A lineman on the ground opens or closes a pole-mounted circuit breaker by pulling one of two rings with a hook stick. Both rings belong to one rocking lever on the front of the box.

- Shaft: horizontal, 16 mm, ending in a 12 mm square and an M10 thread with nut. Its shoulder stands 41 mm in front of the wall.
- Motion: 20° each way. Left ring down opens, right ring down closes.
- Hook: up to 40 mm wide.
- Pull: up to 250 N on either ring, also against the end stop.
- Each arm shows a label of 45 × 32 mm, held by two 3 mm rivets 35 mm apart.
- Room: the next control begins 160 mm from the shaft's axis.
- Outdoors, −40 to 40 °C, with no maintenance.
- Quantity: 1,200 a year.

Two rings on one lever make opening and closing opposite pulls, so one shaft serves both. I cut it from 5 mm stainless steel 304, which stays bare outdoors, and bend it.

The rings have a 46 mm bore, 6 mm more than the widest hook, and their edges are rounded to 0.6 mm so that the hook slides in. They sit 117 mm from the axis. With 64 mm rings the lever reaches 149 mm, clear of the next control.

A full pull gives 250 N × 0.117 m = 29 N m. The hub passes this on through a square hole of 12.1 mm, so the nut only has to hold the lever on, not stop it from slipping.

The arms are 34 mm wide to back the 32 mm labels. Both are joggled 10 mm forward, which leaves 51 mm between ring and wall. The inner rivet holes lie close to these bends, which would pull them out of shape, so the rivet holes are drilled after bending.

The model, in CadQuery:

```python
"""Rocker."""

import math
import cadquery as cq

RIVET_HOLE_D = 3.1
SHAFT_D = 16
SHAFT_FLATS = 12
LEVER_T = 5
LEVER_W = 34
RING_D = 64
RING_BORE = 46
RING_EDGE_R = 0.6
ROCKER_ARM = 117
ROCKER_SET = 10
ROCKER_BENDS = (20, 42)
TAG_FROM_RING = 51
TAG_RIVETS = 35


def folded():
    """The bent sheet, wider than the rocker; the inside radius is one thickness."""
    near, far = ROCKER_BENDS
    end = ROCKER_ARM + RING_D
    top = ROCKER_SET + LEVER_T
    shift = LEVER_T / 2 * math.tan(math.atan2(ROCKER_SET, far - near) / 2)
    lower = [(near + shift, 0), (far + shift, ROCKER_SET), (end, ROCKER_SET)]
    upper = [(end, top), (far - shift, top), (near - shift, LEVER_T)]
    half = lower + upper
    sheet = (
        cq.Workplane("XZ", origin=(0, RING_D, 0))
        .polyline(half + [(-x, z) for x, z in half[::-1]])
        .close()
        .extrude(2 * RING_D)
    )

    def bends(*heights):
        return sheet.edges("|Y").filter(
            lambda e: abs(e.Center().x) < ROCKER_ARM
            and any(abs(e.Center().z - z) < 0.001 for z in heights)
        )

    sheet = bends(LEVER_T, ROCKER_SET).fillet(LEVER_T)
    sheet = bends(0, top).fillet(2 * LEVER_T)
    return sheet


def squared(d, flats, height):
    """A round bar with four flats."""
    return (
        cq.Workplane("XY")
        .circle(d / 2)
        .extrude(height)
        .intersect(cq.Workplane("XY").rect(flats, flats).extrude(height))
    )


def rocker_blank():
    """Left ring down opens, right ring down closes. Both arms are set forward of the hub."""
    height = ROCKER_SET + LEVER_T
    rings = cq.Workplane("XY").rarray(2 * ROCKER_ARM, 1, 2, 1).circle(RING_D / 2).extrude(height)
    rivets = [
        (side * (ROCKER_ARM - TAG_FROM_RING) + x, 0)
        for side in (-1, 1)
        for x in (-TAG_RIVETS / 2, TAG_RIVETS / 2)
    ]
    top = cq.Workplane("XY", origin=(0, 0, height))
    return (
        cq.Workplane("XY")
        .rect(2 * ROCKER_ARM, LEVER_W)
        .extrude(height)
        .union(rings)
        .edges("|Z")
        .filter(lambda e: abs(e.Center().y) > 1)
        .fillet(3)
        .intersect(folded())
        .cut(squared(SHAFT_D + 0.1, SHAFT_FLATS + 0.1, LEVER_T))
        .copyWorkplane(top)
        .rarray(2 * ROCKER_ARM, 1, 2, 1)
        .hole(RING_BORE)
        .copyWorkplane(top)
        .pushPoints(rivets)
        .hole(RIVET_HOLE_D)
    )


blank = rocker_blank()

result = (
    blank.edges("%CIRCLE")
    .filter(lambda e: abs(2 * e.radius() - RING_BORE) < 0.001)
    .fillet(RING_EDGE_R)
)
```
